- This part seats one column of a portal on a machine bed. The portal carries a cutting head and must return to its place after removal.
- Below: a 160 mm square hollow beam, whose top is flat over its middle 128 mm.
- Above: the column's foot, 240 x 156 x 20 mm. From its middle, four M16 x 35 screws stand at x ±98, y ±38, and a 12 mm m6 dowel at x 98, y 0.
- The finished seat must lie 20 mm above the beam, level with the bed's other seats.
- Load: about 1.5 kN of weight. A peak thrust of 2.16 kN across the portal, 940 mm up, adds ±1.1 kN and tilts the foot in y with about 510 N m.
- 400 a year.

Portal and bed meet only here, so the seat must be flat and hold thread and dowel firmly. I use S235 flat bar, welded to the beam.

- It is 240 mm long, like the foot, and 124 mm wide, so it stands on the beam's 128 mm flat and not on its rounded corners.
- At 20 mm thick it gives the M16 screws 15 mm of thread below the foot. The four threads go right through. The tilting moment acts on two screws 100 mm from the pad's far edge: 510 / 0.1 / 2 = 2.6 kN each. With their share of the uplift that stays under 3 kN.
- The dowel hole is reamed to 11.98 mm, so the pad grips the pin. One dowel in each of the two pads fixes the portal in place and angle.

Top, threads and dowel hole are machined on the welded, stress-relieved bed together with its other seats, which keeps them level. The 20 mm is the finished thickness, as the program draws it: the bar is welded on 25 mm thick, so that there are 5 mm to mill off.

CAD program (build123d, mm):

```python
"""Column pad, as finished. z = 0 is its top, under the column's foot; the beam lies at z = -20."""

from collections import namedtuple
from build123d import *

Screws = namedtuple("Screws", "kind d length way points")
CAP = "Cap screw"
TAPPING = "Tapping screw"
UP = (0, 0, 1)


def both(half, middle=0):
    return (middle - half, middle + half)


def grid(xs, ys, zs=0):
    xs, ys, zs = [v if isinstance(v, (list, tuple)) else [v] for v in (xs, ys, zs)]
    return [(x, y, z) for x in xs for y in ys for z in zs]


def facing(way, *points):
    """Places at the points, each with its z along the way."""
    return [Plane(point, z_dir=way).location for point in points]


G_EIGHTH, G_QUARTER, G_HALF = 9.73, 13.16, 20.96  # ISO 228
ST = 4.8
ST_PILOT = 4
GLAND_D = 20  # cable gland M20 x 1.5
PITCH = {4: 0.7, ST: 1.6, 5: 0.8, 6: 1, 8: 1.25, 10: 1.5, 12: 1.75, 16: 2, GLAND_D: 1.5, 30: 3.5, G_EIGHTH: 0.907, G_QUARTER: 1.337, G_HALF: 1.814}
PIN_UNDER = 0.02
DOWEL_D = 12
DOWEL_SEAT = DOWEL_D - PIN_UNDER
PAD_T = 20
COLUMN_FOOT = (240, 156, 20)
COLUMN_SCREWS, COLUMN_DOWELS = Screws(CAP, 16, 35, UP, grid(both(98), both(38), COLUMN_FOOT[2])), grid(98, 0)
CUT = Mode.SUBTRACT
LOW = (Align.CENTER, Align.CENTER, Align.MIN)


def block(xs, ys, zs, mode=Mode.ADD):
    """A box between two values on each axis."""
    with Locations((min(xs), min(ys), min(zs))):
        Box(*(abs(b - a) for a, b in (xs, ys, zs)), align=Align.MIN, mode=mode)


def disc(diameter, z0, z1, at=((0, 0),), mode=Mode.ADD):
    """A cylinder from z0 to z1 at each place."""
    with Locations(*at), Locations((0, 0, min(z0, z1))):
        Cylinder(diameter / 2, abs(z1 - z0), align=LOW, mode=mode)


def bore(diameter, z0, z1, at=((0, 0),)):
    disc(diameter, z0, z1, at, CUT)


def seats(screws, place=Location()):
    return [place * seat for seat in facing(screws.way, *screws.points)]


def tap(screws, place=Location(), past=None):
    """Tapped or pilot holes, to three pitches past the screws' tips if not given."""
    bore(ST_PILOT if screws.kind == TAPPING else screws.d, -screws.length - (past or 3 * PITCH[screws.d]), 0, seats(screws, place))


with BuildPart() as pad:
    block(both(COLUMN_FOOT[0] / 2), both(62), (-PAD_T, 0))
    tap(COLUMN_SCREWS, past=PAD_T)
    bore(DOWEL_SEAT, -PAD_T, 0, COLUMN_DOWELS)

result = pad.part
```
